- First gear of a small wheel drive, on the motor's shaft.
- Shaft: 2 mm, steel, its free end at z = 0. A straight knurl, 2.08 mm over the crests, runs from z = 1.1 to 4.6 mm.
- It drives a nylon wheel of 37 teeth, module 0.5, 20° pressure angle, shifted in by 0.3 module. Centre distance is 12.25 mm; the wheel's face spans z = 0.2 to 2.6 mm and can float 0.2 mm each way.
- The reduction in this mesh is 37:12.
- 5,000 rpm in both directions; 17.5 mN m at a jam. Greased.
- 300,000 a year.

At 5,000 rpm this is the fastest mesh and has the smallest teeth, so I want metal against the nylon. Free-cutting brass C360 turns and hobs quickly and is soft enough for the shaft's knurl to bite.

The ratio asks for 12 teeth, which would be undercut at standard proportions. Shifting them out by 0.3 module cures that and matches the wheel's inward shift, so the centre distance stays 12.25 mm. The tip diameter becomes 7.3 mm, and 1.5 mm of brass remains between tooth root and bore.

The bore is a plain 2.0 mm. The first 1.1 mm of smooth shaft centres the pinion, and the knurl then holds it over 3.2 mm. A 0.3 mm chamfer at the motor end starts the bore over the knurl. Together they set the length at 4.6 mm, which also covers the wheel's face through its float. At a jam the teeth carry only 17.5 / 3 = 5.8 N.

The part in CadQuery (millimetres):

```python
"""Pinion. The shaft's free end, z = 0 in the brief, lies at z = 5.4 here; Z runs toward the motor in both."""

from math import acos, atan2, cos, degrees, hypot, pi, radians, sin, tan
import cadquery as cq


def polar(r, angle):
    return (r * cos(radians(angle)), r * sin(radians(angle)))


STAGES = [(0.5, 12, 37, 5.6, 8), (0.6, 12, 40, 8.6, 11.4), (0.7, 13, 31, 12, 16.2), (0.8, 12, 30, 16.8, 24)]
SHIFT, TOOTH_THINNING, PRESSURE_ANGLE, ROOT_RADIUS = 0.3, 0.07, 20, 0.38  # pinions are shifted out, wheels in; the root's radius is in modules
OVERHANG = 0.2
PINION_TOP, PINION_LENGTH = STAGES[0][3] - OVERHANG, 4.6
SHAFT_D = 2


def tooth_plan(plane, module, teeth, shift):
    """Involute teeth with the rounded roots that the standard rack leaves, one of them centred on +X."""
    alpha, step = radians(PRESSURE_ANGLE), 360 / teeth
    pitch, corner = module * teeth / 2, module * ROOT_RADIUS
    base, tip, root = pitch * cos(alpha), pitch + module * (1 + shift), pitch - module * (1.25 - shift)
    thick = module * (pi / 2 + 2 * shift * tan(alpha)) - TOOTH_THINNING
    half = lambda r: degrees(thick / 2 / pitch + tan(alpha) - alpha - tan(acos(base / r)) + acos(base / r))
    sunk = pitch - root - corner
    land = (pi * module - thick) / 2 - sunk * tan(alpha) - corner / cos(alpha)
    blend = []
    for slope in ((pi / 2 - alpha) * f for f in (0, 0.3, 0.55, 0.75, 0.9, 1)):
        x, y = sunk * tan(slope) + corner * sin(slope), root + corner * (1 - cos(slope))
        blend.append((hypot(x, y), step / 2 - degrees(atan2(x, y) - (sunk * tan(slope) - land) / pitch)))
    start = blend[-1][0]
    flank = [blend[-1], *((r, half(r)) for r in (start + (tip - start) * f for f in (0.05, 0.2, 0.4, 0.7, 1)))]
    plan = plane.moveTo(*polar(root, -blend[0][1]))
    for a in (step * k for k in range(teeth)):
        plan = (
            plan.spline([polar(r, a - angle) for r, angle in blend[1:]], includeCurrent=True)
            .spline([polar(r, a - angle) for r, angle in flank[1:]], includeCurrent=True)
            .threePointArc(polar(tip, a), polar(tip, a + half(tip)))
            .spline([polar(r, a + angle) for r, angle in flank[-2::-1]], includeCurrent=True)
            .spline([polar(r, a + angle) for r, angle in blend[-2::-1]], includeCurrent=True)
            .threePointArc(polar(root, a + step / 2), polar(root, a + step - blend[0][1]))
        )
    return plan.close()


def make_pinion():
    return (
        tooth_plan(cq.Workplane("XY", origin=(0, 0, PINION_TOP)), *STAGES[0][:2], SHIFT)
        .extrude(PINION_LENGTH)
        .faces(">Z")
        .workplane(origin=(0, 0, 0))
        .hole(SHAFT_D)
        .faces(">Z")
        .edges(cq.selectors.RadiusNthSelector(0))
        .chamfer(0.3)
    )


result = make_pinion()
```
